We need one part that holds a 16 mm TPU-jacketed cable against a 200 N pull along its axis. It serves three places in a portable car charger, both ends of the control box and the connector's handle, which makes 90,000 a year.

All three offer the same seat. With the cable's axis as datum and z pointing away from the saddle, two posts, 6.4 mm across, stand at x = ±11.5 mm with their tops at z = 2. Each has a pilot hole for a 2.9 mm tapping screw with a 5.5 mm head. Between them a saddle 2 mm thick, of 8.1 mm radius, carries the cable from below.

The handle is the tightest place: 15.5 mm to either side of the axis and 12.5 mm above it, with rounded corners. It can get wet. The box holds mains parts and reaches 64 °C, so the part must not feed a flame. Leads are changed with hand tools.

The grip must not depend on how hard someone turns the screws. The clamp is therefore a bridge whose ears, 3 mm thick, stop on the two posts, and its own shape sets the squeeze. The 14.8 mm bore presses the jacket by 0.6 mm at the crown, and a tooth across it, 1.6 mm thick, sinks in 2 mm, straight opposite the saddle.

The tooth stands 1.4 mm out of the bore over a width of 8.7 mm. If it took the whole 200 N, its root would see about 38 MPa (200 × 0.7 / (8.7 × 1.6² / 6)). Glass-filled nylon carries that, and creeps less at 64 °C than the unfilled kind, so the bite lasts. The V0 grade suits the mains box.

The arch is 4.4 mm thick at its crown and ends 11.8 mm above the axis, inside the handle's 12.5 mm. Nothing is undercut, so a simple two-plate mould makes it, parted under the ears.

The part in FreeCAD (millimetres):

```python
"""Cable clamp."""

import FreeCAD as App
import Part
from FreeCAD import Vector
from math import radians, tan

WALL = 3
CABLE = 16
SCREW_HOLE = 3.2
CLAMP_W = 8
CLAMP_BORE = 14.8
CLAMP_BITE = 2
CLAMP_EAR = 2
CLAMP_SCREWS = [(-11.5, 0), (11.5, 0)]

# ears with rounded corners
length = 2 * CLAMP_SCREWS[1][0] + 6
ears = Part.makeBox(length, CLAMP_W, WALL, Vector(-length / 2, -CLAMP_W / 2, CLAMP_EAR))
ears = ears.makeFillet(2, [e for e in ears.Edges if abs(e.Length - WALL) < 1e-6])

saddle = Part.makeCylinder(8.7, CLAMP_W, Vector(0, -CLAMP_W / 2, 3.1), Vector(0, 1, 0))
clamp = ears.fuse(saddle)

# flat underside and drafted sides
high = 10
y0 = (CLAMP_W - 0.1) / 2
y1 = y0 - high * tan(radians(1))
profile = Part.makePolygon([
    Vector(-20, -y0, CLAMP_EAR),
    Vector(-20, y0, CLAMP_EAR),
    Vector(-20, y1, CLAMP_EAR + high),
    Vector(-20, -y1, CLAMP_EAR + high),
    Vector(-20, -y0, CLAMP_EAR),
])
clamp = clamp.common(Part.Face(profile).extrude(Vector(40, 0, 0)))

clamp = clamp.cut(Part.makeCylinder(CLAMP_BORE / 2, CLAMP_W, Vector(0, -CLAMP_W / 2, 0), Vector(0, 1, 0)))

# tooth that sinks into the jacket, opposite the saddle
tooth = Part.makeBox(10, 1.6, CLAMP_BITE, Vector(-5, -0.8, CABLE / 2 - CLAMP_BITE))
clamp = clamp.fuse(tooth)

for x, y in CLAMP_SCREWS:
    clamp = clamp.cut(Part.makeCylinder(SCREW_HOLE / 2, 10, Vector(x, y, 0)))

result = clamp.removeSplitter()
Part.show(result)
```
